Design the rear half of a press's control box, which holds 230 V parts. Positions are from the middle of the seam, x right and y up as the operator sees it.

- Cover: outline 113 x 181 mm, corners 8, with a rebate 2.2 deep inside its rim. Its posts for 2.9 tapping screws, at x ±29, y ±73, end 13.9 in front of the seam. The screws are driven from behind.
- Power board: holes at x ±43, y 3 and 61; rear face 32.5 behind the seam.
- Steel stand, 48 wide, 43 behind the seam: M4 threads at x ±18, y -40 and 61. The lug on its earth stud, at (0, -72), must touch steel.
- Through the back: cord grips (hole 10, flats 9) at (-36, -32), (-36, -48), (-36, -64) and (36, -64); switch 19.2 x 13 at (36, -44); M12 socket at (0, 76).

Oil mist and shocks. 300 a year, for several years.

So many posts and openings in one insulating shell call for moulding, and several years of orders can carry the mould. The material is ABS V0, because mains parts sit inside and it puts itself out.

Walls are 2 mm with 1 degree of draft. Every opening faces front or back, so the mould needs no slides.

Four towers run from the back to 13.9 in front of the seam, where they meet the cover's posts. Their screws are sunk 41 deep from behind, so a screw 25 long is enough and still bites 9 into the cover. The wells open just outside the 48 wide stand, where a driver reaches them. Ribs tie the towers to the end walls.

Four posts 8.5 high carry the power board. Their pilot holes run 0.6 into the back wall, against sink marks.

A slot 14 wide and 28 high bares the stand round the earth stud, so the lug lies on steel and not on plastic. A lip 2 high fits the cover's rebate with 0.2 of play.

The part in build123d (millimetres):

```python
"""Controller case."""

import math
from collections import namedtuple
from build123d import *

Thread = namedtuple("Thread", "d pitch core clear")  # major diameter, pitch, tap drill, clearance drill
M4 = Thread(4, 0.7, 3.3, 4.5)
M12X1 = Thread(12, 1, 11, 12.2)
CONTROL_W = 113
CONTROL_H = 181
CONTROL_CORNER = 8
COVER_DEEP = 27
CASE_DEEP = 43
WALL, DRAFT, PIN_DRAFT, ROOT_R, FLOOR_R = 2, 1, 0.6, 0.6, 1
LIP_H, LIP_PLAY, LIP_ROOT, RIB_T, RIB_H, RIB_ROOT = 2, 0.2, 0.5, 1, 6, 0.5
KEY_RAISED = 0.4
FILM_SUNK = 0.3
FILM_Z = COVER_DEEP - FILM_SUNK
KEY_CLEAR = 0.2
BOARD_HOLE = 3.2
TACT_H = 13
DISPLAY_FACE = FILM_Z + KEY_RAISED - KEY_CLEAR - TACT_H
POWER_V = 27
POWER_POST = 8.5
POWER_BACK = -CASE_DEEP + WALL + POWER_POST
POWER_HOLES = [(u, v) for v in (-24, 34) for u in (-43, 43)]
POWER_SCREWS = [(u, POWER_V + v) for u, v in POWER_HOLES]
CASE_SCREWS = [(u, v) for v in (-73, 73) for u in (-29, 29)]  # their wells open beside the stand, where a driver reaches them
BOSS_D, PILOT_D, PILOT_SUNK, WELL_D = 5.8, 2.3, 0.6, 7  # the pilots reach into the wall, against sink marks
GRIPS = {"boost": (-36, -48), "approach": (-36, -64), "pedal": (-36, -32), "mains": (36, -64)}  # 24 V on the left, the mains on the right
GRIP_HOLE = 10
GRIP_FLATS = 9
ROCKER_AT = (36, -44)
ROCKER_CUT = (19.2, 13)
LOOP_AT = (0, 76)
BACK_SCREWS = [(u, v) for v in (-40, 61) for u in (-18, 18)]  # the upper ones lie beside the towers, where the back is stiff
EARTH_V = -72
EARTH_SLOT_W = 14
EARTH_SLOT_RISE = 14
ABOVE = (Align.CENTER, Align.CENTER, Align.MIN)


def facing(at, way, aim=None):
    """A place whose z points along way, and whose x along aim."""
    return Plane(origin=at, x_dir=aim, z_dir=way).location


def drafted_post(d, root, tip, mode=Mode.ADD, draft=DRAFT):
    """A moulded post or core pin, d across at its tip."""
    with Locations(facing((0, 0, root), (0, 0, tip - root))):
        Cone(d / 2 + abs(tip - root) * math.tan(math.radians(draft)), d / 2, abs(tip - root), align=ABOVE, mode=mode)


def pilot_holes(places, mouth, floor):
    """Moulded holes for tapping screws, left by core pins with rounded tips."""
    with BuildPart() as pin:
        drafted_post(PILOT_D, mouth, floor, draft=PIN_DRAFT)
        fillet(pin.edges().filter_by(GeomType.CIRCLE).sort_by(SortBy.RADIUS)[0], ROOT_R)
    with Locations(*places):
        add(pin.part, mode=Mode.SUBTRACT)


def round_roots(piece, places, z, ring=-1):
    """Blends the posts or wells at these places into the moulded face at z; ring counts the circles there from the middle."""
    circles = piece.edges().filter_by(GeomType.CIRCLE).filter_by_position(Axis.Z, z - 0.1, z + 0.1)
    fillet([circles.filter_by(lambda edge: (edge.arc_center - (*place, z)).length < 0.1).sort_by(SortBy.RADIUS)[ring] for place in places], ROOT_R)


def case_outline(inset, z=0):
    with BuildSketch(Plane.XY.offset(z)) as outline:
        RectangleRounded(CONTROL_W - 2 * inset, CONTROL_H - 2 * inset, CONTROL_CORNER - inset)
    return outline.sketch


def boss_ribs(piece, face, way):
    """Ribs that stand on a face and tie the cover screws' posts to the end walls"""
    wall = CONTROL_H / 2 - WALL
    with BuildSketch(Plane.XY.offset(face + way * RIB_H)) as crests:
        with Locations(*[(u, (v + math.copysign(wall, v)) / 2) for u, v in CASE_SCREWS]):
            Rectangle(RIB_T, wall - CASE_SCREWS[-1][1])
    extrude(crests.sketch, -way * (RIB_H + PILOT_SUNK), taper=-PIN_DRAFT)
    fillet(piece.edges(Select.NEW), RIB_ROOT)


def case_wells():
    """The towers in which the screws that hold the cover are sunk."""
    with BuildPart() as wells:
        with Locations(*CASE_SCREWS):
            drafted_post(WELL_D + 1.5 * WALL, WALL / 2 - CASE_DEEP, 0)
    return wells.part


floor = WALL - CASE_DEEP
with BuildPart() as room:
    extrude(case_outline(WALL), floor, taper=DRAFT)
    fillet(room.edges().group_by(Axis.Z)[0], FLOOR_R)
with BuildPart() as case:
    extrude(case_outline(0), -CASE_DEEP, taper=DRAFT)
    fillet(case.edges().group_by(Axis.Z)[0], FLOOR_R + WALL)
    extrude(case_outline((WALL + LIP_PLAY) / 2), LIP_H)
    fillet(case.faces().filter_by(Plane.XY).sort_by(Axis.Z)[1].inner_wires()[0].edges(), LIP_ROOT)
    extrude(case_outline(WALL), LIP_H, mode=Mode.SUBTRACT)
    add(room.part, mode=Mode.SUBTRACT)
    add(case_wells())
    with Locations(*POWER_SCREWS):
        drafted_post(BOSS_D, floor - PILOT_SUNK, POWER_BACK)
    pilot_holes(POWER_SCREWS, POWER_BACK, floor - PILOT_SUNK)
    round_roots(case, CASE_SCREWS + POWER_SCREWS, floor)
    boss_ribs(case, floor, 1)
    with Locations(*CASE_SCREWS):
        drafted_post(BOARD_HOLE + 2 * WALL, 0, DISPLAY_FACE)
        drafted_post(WELL_D, -CASE_DEEP, -WALL, Mode.SUBTRACT)
        drafted_post(BOARD_HOLE, DISPLAY_FACE, -WALL, Mode.SUBTRACT, PIN_DRAFT)
    round_roots(case, CASE_SCREWS, -WALL)
    round_roots(case, CASE_SCREWS, 0, ring=0)
    with BuildSketch(Plane.XY.offset(floor)):
        with Locations(*GRIPS.values()):
            Circle(GRIP_HOLE / 2)
            with GridLocations(0, GRIP_FLATS + 1, 1, 2):
                Rectangle(GRIP_HOLE, 1, mode=Mode.SUBTRACT)
        with Locations(ROCKER_AT):
            Rectangle(*ROCKER_CUT)
        with Locations(*BACK_SCREWS):
            Circle(M4.clear / 2)
        with Locations((0, EARTH_V + EARTH_SLOT_RISE / 2)):  # the earth's ring lies on the stand itself
            SlotCenterToCenter(EARTH_SLOT_RISE, EARTH_SLOT_W, rotation=90)
        with Locations(LOOP_AT):
            Circle(M12X1.clear / 2)
    extrude(amount=-WALL, mode=Mode.SUBTRACT)

result = case.part
```
